Each end of an airship's gas-filled cloth hull is closed by a plate that lies inside the cloth.

- A 6 mm ring outside clamps 0.4 mm of cloth and a silicone gasket, 1.5 mm thick when squeezed, against the plate. The gasket covers diameters 240 to 288 mm.
- Thirty M5 x 16 screws on a 266 mm circle come in from outside. No helium may pass them. At the tail, every third one is instead the M5 x 16 stud of a post that carries the propeller drive, and reaches as deep.
- Two M20 fittings pass through, 55 mm to each side of the centre. The shorter kind has thread for only 10 mm outward from the plate's inner face, and takes a nut 3 mm high.
- The fittings stand one above the other, in line with two of the screws. At the tail they carry an oil tank of 18 kg with its centre 210 mm inside, which pulls one fitting with about 340 N.
- Gas pressure is up to 15 hPa, temperature -70 to +50 °C.
- Slack cloth rests against the plate before filling.
- Four a year.

Helium must not escape along thirty screws, so their holes are blind. The screws reach 16 - 6 - 1.9 = 8.1 mm into the plate. Threads 10 mm deep, with room for the tap and drill point, end 2.7 mm short of the far face of a 16 mm rim.

The M20 fittings ask for the opposite: with 10 mm of thread and a 3 mm nut, the plate there may be 7 mm at most. A pocket 232 mm wide and 12 mm deep leaves a 4 mm floor, and saves 1.4 kg. The rim that remains, 29 mm wide, backs the whole gasket.

The part is round, so it is turned from 6061 and then drilled and tapped, with two 20.5 mm holes for the fittings. The outer edge has a 3 mm chamfer on the inner side and 1 mm on the outer, since cloth lies on it.

The part in build123d (millimetres):

```python
"""End plate. z = 0 is the outer face, on which the gasket lies; the inner face is at z = -16."""

import math
from functools import cache
from build123d import *

GORES = 30
END_D, END_PCD, END_POCKET_D = 290, 266, 232
PLATE_T, PLATE_FLOOR = 16, 4
RING_THREAD = 10
BOSS_X = 55  # the two M20 x 1.5 bulkhead fittings of an end plate or a tank
PITCH = {3: 0.5, 4: 0.7, 5: 0.8, 6: 1, 8: 1.25, 12: 1.5, 16: 2, 20: 1.5}  # M12 and M20 have fine pitches
CLEAR = {3: 3.4, 4: 4.5, 5: 5.5, 6: 6.6, 8: 8.5, 12: 12.5, 20: 20.5}


def sin(degrees):
    return math.sin(math.radians(degrees))


def cos(degrees):
    return math.cos(math.radians(degrees))


def circle_of(pcd, count, start=0):
    return [(pcd / 2 * cos(start + 360 * k / count), pcd / 2 * sin(start + 360 * k / count)) for k in range(count)]


def chamfered(profile):
    """(radius, z) corners of a turned profile of (diameter, z) or (diameter, z, chamfer)."""
    points, out = [Vector(p[0] / 2, p[1]) for p in profile], []
    for k, (p, here) in enumerate(zip(profile, points)):
        sides = (points[k - 1], points[(k + 1) % len(points)])
        out += [here + (other - here).normalized() * p[2] for other in sides] if len(p) > 2 else [here]
    return [(p.X, p.Y) for p in out]


def half_section(profile):
    with BuildSketch(Plane.XZ) as section:
        Polygon(*chamfered(profile), align=None)
    return section.sketch


@cache
def tapped(d, depth):
    """The room of a blind tapped hole that goes down from z = 0."""
    core, floor = d - PITCH[d], depth + 2.5 * PITCH[d]
    with BuildPart() as room:
        revolve(half_section([(0, 0), (d, 0), (d, -depth), (core, -depth), (core, -floor), (0, -floor - 0.3 * core)]), Axis.Z)
    return room.part


END_PLATE = [(0, -PLATE_T), (END_D, -PLATE_T, 3), (END_D, 0, 1), (END_POCKET_D, 0, 0.5), (END_POCKET_D, PLATE_FLOOR - PLATE_T), (0, PLATE_FLOOR - PLATE_T)]
END_HOLES = circle_of(END_PCD, GORES)
BOSSES = [(-BOSS_X, 0), (BOSS_X, 0)]


@cache
def make_end_plate():
    with BuildPart() as plate:
        revolve(half_section(END_PLATE), Axis.Z)
        with Locations(*END_HOLES):  # blind, so that no gas passes the screws
            add(tapped(5, RING_THREAD), mode=Mode.SUBTRACT)
        with Locations(*BOSSES):
            Hole(CLEAR[20] / 2)
    return plate.part


result = make_end_plate()
```
